The wrist of a sprue picker turns its gripper 90 degrees on this upright shaft. All depths are from the top face of the wrist housing. A 6900 bearing (10 x 22 x 6) sits from 4 to 10 mm, a 6902 (15 x 28 x 7) from 42 to 49, followed by a 4 mm spacer washer. Below that a 15 mm clamp bore takes the shaft from 53 to 65.5 mm; its M4 screw crosses level, 59 mm down and 8.1 mm from the axis. A shoulder above the 6900 and a plate screwed on below the 6902 hold their outer rings in the housing. A rack of module 0.7 travels 10 mm, its centre 18 mm down and its pitch line 6.3 mm from the shaft's axis. When the gripper is blocked, 190 N push sideways at 225 mm depth. The gripper must never slip round or drop out. Greased for life, 400 pieces a year.

A pitch radius of 6.3 mm at module 0.7 means 18 teeth, and 10 mm of rack then turn the shaft 10 / 6.3 rad = 91 degrees. With a tip diameter of only 14 mm, the teeth are cut into the shaft itself.

The pinion's upper end rests on the 6900's inner ring and an 18 mm collar on the 6902's, so the two bearings hold the shaft endwise. The teeth run from 10 to 24 mm depth. Below them a neck of 10.5 mm lets the hob run out.

That neck is the weakest section. The side push loads the upper bearing with about 190 × 179.5 / 38.5 = 886 N, which bends the neck's lower end by 886 × 24 mm: 21 N m, or 187 MPa. Hence 42CrMo4.

The clamp's screw would cut into the 15 mm end. A notch 5 mm wide and 1.5 deep lets it pass, and the screw then locks the shaft against turning and dropping. The shaft is turned from both ends; the notch also sets it for hobbing.

The model, in CadQuery:

```python
"""Pinion shaft."""

import math
import cadquery as cq

LEAD_IN = 0.5


def polar(r, degrees):
    return r * math.cos(math.radians(degrees)), r * math.sin(math.radians(degrees))


def span(ends):
    return ends[1] - ends[0]


def mid(ends):
    return (ends[0] + ends[1]) / 2


def about(centre, size):
    return centre - size / 2, centre + size / 2


HOUSING_H = 49
UPPER_SEAT = 10
WRIST_BEARING, UPPER_BEARING = (15, 28, 7, 19.2), (10, 22, 6, 13.8)  # 6902 and 6900
MODULE, TEETH, BACKLASH, PINION_Z, PINION_NECK, PINION_COLLAR = 0.7, 18, 0.06, (-24, -UPPER_SEAT), (10.5, 7), (18, 3)
PITCH_R = MODULE * TEETH / 2
SHANK_D = 15
SHANK_L = 12.5
GRIP_CLAMP_Z = (-79, -53)
NOTCH, NOTCH_Z = (5, 1.5), about(mid(GRIP_CLAMP_Z), 14)  # the clamp's screw lies in the notch at NOTCH_Z[1], to clock the shaft and keep it in; NOTCH_Z[0] is for the gripper's own stub below
NOTCH_Y = NOTCH[1] - SHANK_D / 2
PINION_SHAFT_Z = (GRIP_CLAMP_Z[1] - SHANK_L, UPPER_BEARING[2] - UPPER_SEAT)
COLLAR_Z = WRIST_BEARING[2] - HOUSING_H
PINION_STEPS = [(SHANK_D - 0.02, PINION_SHAFT_Z[0], -HOUSING_H), (WRIST_BEARING[0] + 0.01, -HOUSING_H, COLLAR_Z),
                (PINION_COLLAR[0], COLLAR_Z, COLLAR_Z + PINION_COLLAR[1]), (MODULE * (TEETH + 2), COLLAR_Z + PINION_COLLAR[1], PINION_Z[1]),
                (UPPER_BEARING[0] + 0.01, PINION_Z[1], PINION_SHAFT_Z[1])]  # collar and pinion lie against the two inner rings
NECK_Z = (PINION_Z[0] - PINION_NECK[1], PINION_Z[0])  # the hob runs out here


def stepped_profile(steps):
    """(radius, place) along a stepped shaft, with a lead-in on every outer edge."""
    points = []
    for k, (d, start, end) in enumerate(steps):
        before, after = steps[k - 1][0] if k else 0, steps[k + 1][0] if k + 1 < len(steps) else 0
        points += [(d / 2 - LEAD_IN, start), (d / 2, start + LEAD_IN)] if d - before > 3 * LEAD_IN else [(d / 2, start)]
        points += [(d / 2, end - LEAD_IN), (d / 2 - LEAD_IN, end)] if d - after > 3 * LEAD_IN else [(d / 2, end)]
    return points


def stepped(steps):
    return (
        cq.Workplane("XZ")
        .polyline([(0, steps[0][1]), *stepped_profile(steps), (0, steps[-1][2])])
        .close()
        .revolve(360, (0, 0, 0), (0, 1, 0))
    )


def groove(d, z):
    return cq.Workplane("XY", origin=(0, 0, z[0])).circle(d).circle(d / 2).extrude(span(z))


def notch(z):
    return cq.Workplane("XY", origin=(0, -SHANK_D, z)).box(
        SHANK_D, NOTCH_Y + SHANK_D, NOTCH[0], centered=(True, False, True)
    )


base, root, tip = PITCH_R * math.cos(math.radians(20)), PITCH_R - 1.25 * MODULE, PITCH_R + MODULE + 0.1


def involute(r):
    a = math.acos(base / r)
    return math.degrees(math.tan(a) - a)


def flank(r, side):
    return polar(r, side * (90 / TEETH + math.degrees(BACKLASH / 2 / PITCH_R) + involute(max(r, base)) - involute(PITCH_R)))


gap = (
    cq.Workplane("XY", origin=(0, 0, PINION_Z[0]))
    .moveTo(*flank(root, -1))
    .lineTo(*flank(base, -1))
    .threePointArc(flank(PITCH_R + 0.2, -1), flank(tip, -1))
    .lineTo(*flank(tip, 1))
    .threePointArc(flank(PITCH_R + 0.2, 1), flank(base, 1))
    .lineTo(*flank(root, 1))
    .close()
    .extrude(span(PINION_Z))
)
gaps = (
    cq.Workplane("XY")
    .polarArray(0, 180 / TEETH, 360, TEETH)
    .eachpoint(lambda loc: gap.val().moved(loc))
)

result = (
    stepped(PINION_STEPS)
    .cut(groove(PINION_NECK[0], NECK_Z))
    .cut(notch(NOTCH_Z[1]))
    .cut(gaps)
)
```
